Beside a doner machine's gas radiants, an upright wing on the left keeps heat on the meat; staff swing it by hand from 24° outward to 54° inward. It is fixed to an 8 mm upright rod, whose axis is the datum. The rod's lower bracket has its top face at height zero, with an arc slot between radii 13 and 27.5 mm that spans 45° to each side of straight ahead and must end the swing. The upper guide's underside is at 679.5 mm, and the wing has to rise 8 mm to unhook for cleaning. A star knob with an M6 stud goes 77 mm up. Close to glowing burners, it sees heat and spitting fat; 200 are wanted a year.

Heat and fat call for stainless 304, and a light reflector needs only 1.5 mm sheet, laser cut and folded. The wing is 670 mm high. Raised by the 8 mm that unhooks it, it reaches 678 and still passes under the upper guide.

Two bends along the height, of 10° and 43°, make three facets of 29, 22 and 22 mm. They stiffen the long sheet and turn its front edge back toward the meat. The root facet lies 4 mm beside the pivot, flat against the rod, where it can be welded.

A tongue at the lower edge, 14 to 26 mm ahead of the pivot and 4 mm deep, drops into the bracket's slot. Because it sits to the left of the pivot, a symmetrical slot stops it at 24° outward and 54° inward, with no extra stop.

The middle facet has a 6.6 mm hole for the knob. The front corners are rounded to 18 mm, since hands pass there.

The model, in build123d:

```python
"""Left wing."""

import math
from build123d import *

X, Y, Z = Vector(1, 0, 0), Vector(0, 1, 0), Vector(0, 0, 1)
SIDES = (1, -1)  # right, left
SHEET = 1.5
BEND_R = {1: 1, 1.5: 1.5, 2: 2, 3: 4, 5: 6}  # inside radius for each thickness
CLEARANCE = {2.9: 3.2, 3: 3.4, 4: 4.5, 4.2: 4.5, 5: 5.5, 6: 6.6, 8: 9}
EDGE_BREAK, SHORT_EDGE = 0.3, 10  # outer panels are brushed in the flat, and small sheet pieces tumbled
WING_X = 202
WING_Y = 493
WING_Z = (388, 1058)
WING_KNOB_Z = 465
WING_FACETS = ((4, 2), (4, -27), (8, -49), (-4, -68))
WING_TONGUE = (14, 26)


def seat(point, way, across=None):
    """A place at point whose z axis looks along way."""
    across = across or (Y if abs(Vector(way).X) > 0.5 else X)
    return Location(Plane(origin=point, x_dir=across, z_dir=way))


WINGS = [Pos(s * WING_X, WING_Y, WING_Z[0]) for s in SIDES]
WING_FACET = (Vector(*WING_FACETS[2]) - Vector(*WING_FACETS[1])).normalized()
WING_KNOBS = [wing * seat((s * (WING_FACETS[1][0] + WING_FACETS[2][0]) / 2, (WING_FACETS[1][1] + WING_FACETS[2][1]) / 2, WING_KNOB_Z - WING_Z[0]), (-s * WING_FACET.Y, WING_FACET.X, 0), Z) for s, wing in zip(SIDES, WINGS)]
HIGH = (Align.CENTER, Align.CENTER, Align.MAX)
CUT = Mode.SUBTRACT


def holes(places, d, depth):
    with Locations(*places):
        Cylinder(d / 2, depth, align=HIGH, mode=CUT)


def outline(points, plane=Plane.XY):
    """A face through points (x, y), or (x, y, radius) where the corner is round."""
    with BuildSketch() as sketch:
        Polygon(*[p[:2] for p in points], align=None)
        for x, y, radius in (p for p in points if len(p) > 2):
            fillet(sketch.vertices().sort_by_distance((x, y, 0))[0], radius)
    return sketch.face().moved(plane.location)


def sheet_face(points, into):
    """The face through points (x, y, z), or (x, y, z, radius), square to into."""
    plane = Plane(origin=tuple(points[0])[:3], z_dir=into)
    return outline([(*tuple(plane.to_local_coords(Vector(*tuple(p)[:3])))[:2], *tuple(p)[3:]) for p in points], plane)


def flat(points, into, t):
    """The flat from which flanges are folded: points give one face, and the metal lies toward into."""
    face = sheet_face(points, into)
    extrude(face, t, dir=into)
    return face.center(), Vector(into), t


def flange(parent, a, b, reach, points=None, relief=None):
    """Folds a leg from the parent's edge a to b, as far as reach; points give its outline if it is no rectangle."""
    (middle, into, t), a, b = parent, Vector(a), Vector(b)
    edge, way = (b - a).normalized(), reach.normalized()
    out = into.cross(edge) * math.copysign(1, (a - middle).dot(into.cross(edge)))
    angle = math.atan2(way.dot(into), way.dot(out))
    radius = BEND_R[t] + t if angle > 0 else -BEND_R[t]
    back, leg_into = radius * math.tan(angle / 2), into * math.cos(angle) - out * math.sin(angle)
    before, after = relief if isinstance(relief, list) else [BEND_R[t] + t if relief is None else relief] * 2
    root_a, root_b = a - out * back, b - out * back
    extrude(sheet_face([root_a - edge * before, root_b + edge * after, b + edge * after, a - edge * before], into), t, dir=into, mode=CUT)
    section = sheet_face([root_a, root_b, root_b + into * t, root_a + into * t], out)
    revolve(section, Axis(root_a + into * radius, out.cross(into) * math.copysign(1, angle)), abs(math.degrees(angle)))
    leg = sheet_face(points or [a, b, b + reach, a + reach], leg_into)
    leg = leg.split(Plane(origin=a + way * back, z_dir=way))
    extrude(leg, t, dir=leg_into)
    return leg.center(), leg_into, t


def break_edges(panel, size, stopped=False):  # round holes and short reliefs are drawn plain
    """Chamfers the cut edges on both faces. stopped: the outline's chamfers end short of its corners and bends."""
    if not size:
        return
    normals = {}
    for face in panel.faces():
        for edge in face.edges():
            normals.setdefault(edge, []).append(face.normal_at(edge @ 0))
    square = [edge for edge, pair in normals.items() if edge.length > SHORT_EDGE and not edge.is_closed and abs(pair[0].dot(pair[-1])) < 0.001]
    openings = {edge for face in panel.faces() for wire in face.inner_wires() for edge in wire.edges()}
    if running := [edge for edge in square if edge in openings or not stopped]:
        chamfer(running, size)
    if straight := [edge for edge in square if stopped and edge not in openings and edge.geom_type == GeomType.LINE]:
        sections = [Face(Wire.make_polygon([edge @ 0 + (edge % 0 * 2 + normal * s) * size for s in SIDES for normal in normals[edge]])) for edge in straight]
        add([Solid.extrude(section, edge % 0 * (edge.length - 4 * size)) for section, edge in zip(sections, straight)], mode=CUT)


def make_right_wing(edge_break=EDGE_BREAK):  # about its pivot; the tongue runs in the bracket's slot
    h, points = WING_Z[1] - WING_Z[0], [Vector(*p) for p in WING_FACETS]
    (x, y0), (_, y1), (t0, t1) = WING_FACETS[0], WING_FACETS[1], WING_TONGUE
    with BuildPart() as wing:
        root = flat([(x, y0, 0), (x, -t0, 0), (x, -t0, -4), (x, -t1, -4), (x, -t1, 0), (x, y1, 0), (x, y1, h), (x, y0, h)], X, SHEET)
        middle = flange(root, points[1], points[1] + Z * h, points[2] - points[1], relief=0)
        flange(middle, points[2], points[2] + Z * h, points[3] - points[2], [points[2], (*WING_FACETS[3], 0, 18), (*WING_FACETS[3], h, 18), points[2] + Z * h], relief=0)
        holes([WINGS[0].inverse() * WING_KNOBS[0] * Pos(0, 0, SHEET)], CLEARANCE[6], SHEET)
        break_edges(wing, edge_break)
    return wing.part


edge_break = EDGE_BREAK

with BuildPart() as wing:
    mirror(make_right_wing(edge_break), Plane.YZ)

result = wing.part
```
